- What it does: eight of these hold the two decks of a small racing quadcopter 35 mm apart.
- An M3 screw enters each end along the axis, up to 6 mm deep below and 4.5 mm above.
- The battery and an action camera press down with 17 N, mainly on the four middle posts, so about 4.3 N each.
- Measured from the post's axis, the nearest camera plate edge is 3.5 mm away, a capacitor 4.7 mm, and the passing propeller tips 7.2 mm. The camera tilts between the plates: at 45° up, its steepest in flight, its case comes within 3.15 mm of a front post's axis.
- Cable ties are drawn tight round two of the posts.
- Crashes load the cage from any side. Low mass is wanted.
- 16,000 are needed a year.

The direct load is tiny: 4.3 N on the 8.8 mm² of a chamfered end is under 0.5 MPa. The screw threads and the neighbours set the size.

A 5 mm round leaves 1 mm of wall outside an M3 thread. It stands 0.65 mm from the camera's case at its steepest tilt in flight, 1 mm from the camera plate's edge and 4.7 mm from the propeller tips. A round also needs no set angle at assembly, and gives cable ties no corners to cut them.

It is turned from 5 mm 6061-T6 bar, so the outside is stock size. The lathe faces it to 35 mm, which sets the deck spacing. Each end is drilled 9 mm deep and tapped 7 mm, so the longest screw, at 6 mm, clamps before it runs out of thread. Both ends are the same, so a post can't go in upside down. The 0.25 mm chamfers remove burrs and leave a flat seat on the deck. It is anodised.

CAD program (build123d, mm):

```python
"""Post."""

from build123d import *

POST_D, POST_L = 5, 35
POST_THREAD, POST_DRILL, POST_CHAMFER = 7, 9, 0.25
UP = (Align.CENTER, Align.CENTER, Align.MIN)

with BuildPart() as post:
    Cylinder(POST_D / 2, POST_L, align=UP)
    chamfer(post.edges().filter_by(GeomType.CIRCLE), POST_CHAMFER)
    for face in (Plane.XY.offset(POST_L), Plane((0, 0, 0), z_dir=(0, 0, -1))):
        with Locations(face):
            Hole(1.5, POST_THREAD)  # M3
            Hole(1.25, POST_DRILL)

result = post.part
```
